- Cools a network chip on the drive board of a robot joint.
- Chip: 9 × 9 mm top, 0.6 W. The sink is glued to it. Most of the heat leaves through the board; this part should give the top at least five times its own surface.
- It stands in an 11.5 mm square opening in the joint's cover, which is lowered over it and may sit slightly off centre.
- The cover's outer face is 6.5 mm above the chip's top. Nothing may project past it, since the joint gets knocked about.
- Still air, up to 40 °C, some dust.
- 500 a year.

Straight fins of one section suit an extruded profile, so the sink is 6063-T6, sawn to length, tumbled and anodised black.

It is 9.5 mm square. That covers the chip and leaves 1 mm to the opening on every side for the cover's play. It is 5.5 mm high, which leaves 1 mm below the cover's face for the glue and for tolerances. At 6.5 mm it would take up all the room: a glue layer of 0.1 mm would already lift it 0.1 mm past the face, and chip, board and profile can add several tenths, so a blow could land on the sink and the chip under it.

A 2 mm base spreads the heat to five fins, each 1.1 mm thick and 3.5 mm tall, with 1 mm gaps. The free surface comes to about 540 mm², 6.6 times the chip's 81 mm². At 10 W/m²K and 40 K above the air that sheds about 0.21 W. Air moves poorly in 1 mm gaps, so the real figure is likely lower and has to be measured.

CAD program (build123d, mm):

```python
"""Heat sink."""

from build123d import *

SINK_W, SINK_H, SINK_BASE, SINK_FINS, SINK_FIN_T = 9.5, 5.5, 2, 5, 1.1  # its height leaves 1 mm under the cover's face for glue and tolerances


def heat_sink_outline():
    with BuildSketch() as profile:
        Rectangle(SINK_W, SINK_BASE, align=(Align.CENTER, Align.MIN))
        with GridLocations((SINK_W - SINK_FIN_T) / (SINK_FINS - 1), 0, SINK_FINS, 1):
            Rectangle(SINK_FIN_T, SINK_H, align=(Align.CENTER, Align.MIN))
    return profile.sketch


with BuildPart() as sink:
    extrude(Plane.YZ * heat_sink_outline(), SINK_W / 2, both=True)

result = sink.part
```
